A loudspeaker box sits inside the back of a toy mammoth, and this crosswise rib has to bridge it while carrying the back's outline.

With x from the middle and z from the ground, the box is 34.8 mm wide and its top, with the speaker's grille, is at z = 117. Sound must get out. The spine's rear tongue passes under the rib at x = 0, with its upper face at z = 122.6. Two stringers, 3 mm thick, stand at x = ±19; their slots open upward and meet the rib at z = 106. Two flank shields, also 3 mm, stand at x = ±33.5 and meet it in the same way at z = 101. The level deck below has its top at 89.5.

The rib goes on from above, by hand and without glue. Allow for a child's hand with 30 N on the crown. One per toy, 20,000 a year.

The box decides the inner edge. The rib's legs stand at x = 17.7, 0.3 mm off the box, and the arch rises to 122.7 in the middle. That leaves 5.7 mm above the grille for sound, and lets the spine's tongue in underneath.

Between that arch and the back's outline at 131.7, the crown is 9 mm deep. With 30 N on it and the stringers as supports, it sees 15 × 19 / 40 = 7 MPa, acceptable for 3 mm plywood.

Four slots, 2.9 mm wide, open downward. The pair for the stringers breaks through into the arch, because the stringers stand so close to the box. There the rib has no inner cheek, and is gripped only by the stringer's own slot; the slots for the shields have both cheeks and hold it sideways. It is routed, with relieved slot corners, and its feet end at 92.7, above the deck.

The model, in build123d:

```python
"""Loin rib, drawn flat: x runs from the middle, y is the height above the ground (the brief's z), and the sheet's thickness lies along z."""

from build123d import *

PLY = 3
TIGHT = 0.1  # slots and mortises are this much under the thickness that the sheet is sanded to
SLOT = PLY - TIGHT
RELIEF_R = 0.8  # a 1.5 cutter clears each square inside corner
DOWN = -90
SIDES = (1, -1)  # left, right
WALL_X = 19
FLANK_X = 33.5
HIP_DECK_Z = 88
WALL_IN = WALL_X - PLY / 2
HIP_TOP = HIP_DECK_Z + PLY / 2
STRINGER_SEAT_Z = (124, 117, 106, 98)
FLANK_SEAT_Z = (94, 101)
SOUND_Z = (HIP_TOP, 117)


def outline(*runs):
    """A face through points: a list of points is a smooth curve, and all else is joined by straight lines."""
    runs = [run if isinstance(run, list) else [run] for run in runs]
    edges = []
    for run, following in zip(runs, runs[1:] + runs[:1]):
        if len(run) > 2:
            edges.append(Edge.make_spline([Vector(p) for p in run]))
        elif len(run) == 2:
            edges.append(Edge.make_line(*run))
        if run[-1] != following[0]:
            edges.append(Edge.make_line(run[-1], following[0]))
    face = Face(Wire(edges))
    return face if face.normal_at().Z > 0 else -face


def both_sides(*runs):
    """A symmetric face from its right half; a curve that starts or ends on the middle runs smoothly across it."""
    right = [run if isinstance(run, list) else [run] for run in runs]
    left = [[(-x, y) for x, y in run[::-1]] for run in right[::-1]]
    if right[-1][-1][0] == 0:
        right[-1] = right[-1] + left.pop(0)[1:]
    if right[0][0][0] == 0:
        right[0] = left.pop()[:-1] + right[0]
    return outline(*right, *left)


def cut_slot(seat, way, length=60):
    """A slot for a crossing plate, from its seat out through the edge."""
    with Locations(Location(seat, way)):
        Rectangle(length, SLOT, align=(Align.MIN, Align.CENTER), mode=Mode.SUBTRACT)


def relieve_corners(sketch):
    """Clears out each square inside corner, so that the piece that meets it can seat."""
    face, centres = sketch.faces()[0], []
    lines = face.edges().filter_by(GeomType.LINE)
    for corner in map(Vector, face.vertices()):
        ways = [(line @ 0.5 - corner).normalized() for line in lines if min((line @ end - corner).length for end in (0, 1)) < 1e-5]
        if len(ways) == 2 and abs(ways[0].dot(ways[1])) < 0.3 and not face.is_inside(corner + (ways[0] + ways[1]) * 0.1):
            centres.append(corner + (ways[0] + ways[1]).normalized() * (RELIEF_R - 0.03))
    if centres:
        with Locations(*centres):
            Circle(RELIEF_R, mode=Mode.SUBTRACT)


def mirrored(x, y):
    return [(side * x, y) for side in SIDES]


with BuildPart() as rib:
    with BuildSketch() as plate:
        add(both_sides([(0, 131.7), (12, 130), (24, 124.5), (34, 116), (40, 106), (42.3, 97), (42, 92.7)], (WALL_IN + 0.2, 92.7), [(WALL_IN + 0.2, SOUND_Z[1] + 0.3), (9, 121.5), (0, 122.7)]))
        for seat in mirrored(WALL_X, STRINGER_SEAT_Z[2]) + mirrored(FLANK_X, FLANK_SEAT_Z[1]):
            cut_slot(seat, DOWN)
        relieve_corners(plate)
    extrude(amount=PLY / 2, both=True)

result = rib.part
```
